In a two-stage planetary wheel hub, this disc collects the torque of three first-stage planets and passes it to the second stage's sun. It has no bearing of its own; the sun, which runs on a needle bearing, carries it. Heights are from its inboard face.
- Planet pins: three, 8 mm with heads 10 × 1.5 mm, on a 25.5 mm radius. The heads enter from the inboard side.
- Planet washers, 14 mm across, run at 6 mm.
- Sun end: 24 teeth, module 1, 20°, cut down to 24 mm outside, roots at 21.5 mm. A circlip, 31.7 mm across its lugs and 1.2 mm thick, sits on it from 3.5 mm.
- A fixed wall lies 0.6 mm inboard, with a 26 × 37 mm washer between.
- A fixed bore of 65 mm surrounds the disc.
- Torque 9 Nm, peak 27 Nm; greased; 400 a year.

At peak each pin pushes with 27 / (3 × 0.0255) = 353 N, and the planet overhangs the disc. The disc is therefore steel, 42CrMo4 turned from quenched and tempered bar, and each pin sits in 4.5 mm of its 6 mm thickness. The three holes are reamed in one set-up, 0.02 mm under the pin, so that spacing is true and the pins press in. Pockets 1.5 mm deep sink their heads, since the fixed wall is only 0.6 mm away.

The sun drives through its own teeth in a broached bore. This bore is 22.8 mm, outside the sun's root fillets. The teeth are 3.5 mm long, and a 34 mm recess above them houses the circlip. Peak pressure is about 27,000 / (11.7 × 24 × 3.5 × 0.6) = 46 MPa if all teeth share.

An outside diameter of 64 mm keeps the carrier 0.5 mm clear of the fixed bore all round.

CAD program (build123d, mm):

```python
"""Carrier."""

import math
from build123d import *

BREAK = 0.5  # edge break and lead-in
INPUT_NEEDLES = (8, 12, 8)
MODULE = 1
PRESSURE = 20
PLANETS = 3
RING_TEETH, INPUT_SUN_TEETH, OUTPUT_SUN_TEETH = 84, 18, 24
INPUT_PLANET_TEETH = (RING_TEETH - INPUT_SUN_TEETH) // 2
INPUT_ORBIT = MODULE * (INPUT_SUN_TEETH + INPUT_PLANET_TEETH) / 2
PLANET_ANGLES = [90 + 360 * k / PLANETS for k in range(PLANETS)]
PIN_GRIP = 0.02
PIN_LEAD = 0.3
CARRIER_D, CARRIER_T, CARRIER_HUB_T, CARRIER_RECESS_D = 64, 6, 3.5, 34
PIN_HEAD_D = 10
PIN_HEAD_T = 1.5
STUB_ROOT = 24.4
STUB_BORE = 22.8


def around(radius, angles):
    return [(radius * math.cos(math.radians(a)), radius * math.sin(math.radians(a))) for a in angles]


INPUT_PINS = around(INPUT_ORBIT, PLANET_ANGLES)
UP = (Align.CENTER, Align.CENTER, Align.MIN)


def bevelled(section):
    """The corners (diameter, z) of a half section, with its chamfers laid out."""
    corners = []
    for k, (d, z, *size) in enumerate(section):
        if not size:
            corners.append((d, z))
            continue
        for other in (section[k - 1], section[(k + 1) % len(section)]):
            share = size[0] / math.hypot((other[0] - d) / 2, other[1] - z)
            corners.append((d + (other[0] - d) * share, z + (other[1] - z) * share))
    return corners


def half_section(section):
    with BuildSketch(Plane.XZ) as sketch:
        with BuildLine():
            Polyline(*[(d / 2, z) for d, z in bevelled(section)], close=True)
        make_face()
    return sketch.sketch


def involute_teeth(teeth, module, pressure, root_d, tip_d, thicker, turn=0):
    """For each tooth, the points of its rising and its falling flank. The first tooth points along turn; thicker is measured on the pitch circle."""
    pitch_r = module * teeth / 2
    base_r = pitch_r * math.cos(math.radians(pressure))
    roll = lambda r: math.tan(a := math.acos(min(base_r / r, 1))) - a
    half = lambda r: math.degrees((math.pi * module / 2 + thicker) / (2 * pitch_r) + roll(pitch_r) - roll(r))
    radii = [(root_d + (tip_d - root_d) * k / 4) / 2 for k in range(5)]
    flank = lambda middle, side: [around(r, [middle + side * half(r)])[0] for r in radii]
    return [(flank(turn + 360 * k / teeth, -1), flank(turn + 360 * k / teeth, 1)[::-1]) for k in range(teeth)]


def toothed(flanks):
    with BuildSketch() as sketch:
        with BuildLine():
            for (rising, falling), (following, _) in zip(flanks, flanks[1:] + flanks[:1]):
                Spline(*rising)
                RadiusArc(rising[-1], falling[0], -math.hypot(*falling[0]))
                Spline(*falling)
                RadiusArc(falling[-1], following[0], -math.hypot(*following[0]))
        make_face()
    return sketch.sketch


CARRIER_GAPS = involute_teeth(OUTPUT_SUN_TEETH, MODULE, PRESSURE, STUB_BORE - 0.2, STUB_ROOT, 0)
CARRIER_SECTION = [(STUB_BORE, 0), (CARRIER_D, 0, BREAK), (CARRIER_D, CARRIER_T, BREAK), (CARRIER_RECESS_D, CARRIER_T, BREAK), (CARRIER_RECESS_D, CARRIER_HUB_T), (STUB_BORE, CARRIER_HUB_T)]
PIN_POCKET_D = PIN_HEAD_D + 0.5

with BuildPart() as carrier:
    revolve(half_section(CARRIER_SECTION), axis=Axis.Z)
    extrude(toothed(CARRIER_GAPS), amount=CARRIER_T, mode=Mode.SUBTRACT)
    with Locations(*INPUT_PINS):
        Cylinder(PIN_POCKET_D / 2, PIN_HEAD_T, align=UP, mode=Mode.SUBTRACT)
    with Locations(*[Pos(x, y, PIN_HEAD_T) * Rot(180, 0, 0) for x, y in INPUT_PINS]):
        CounterSinkHole((INPUT_NEEDLES[0] - PIN_GRIP) / 2, INPUT_NEEDLES[0] / 2 + PIN_LEAD, CARRIER_T, 90)

result = carrier.part
```
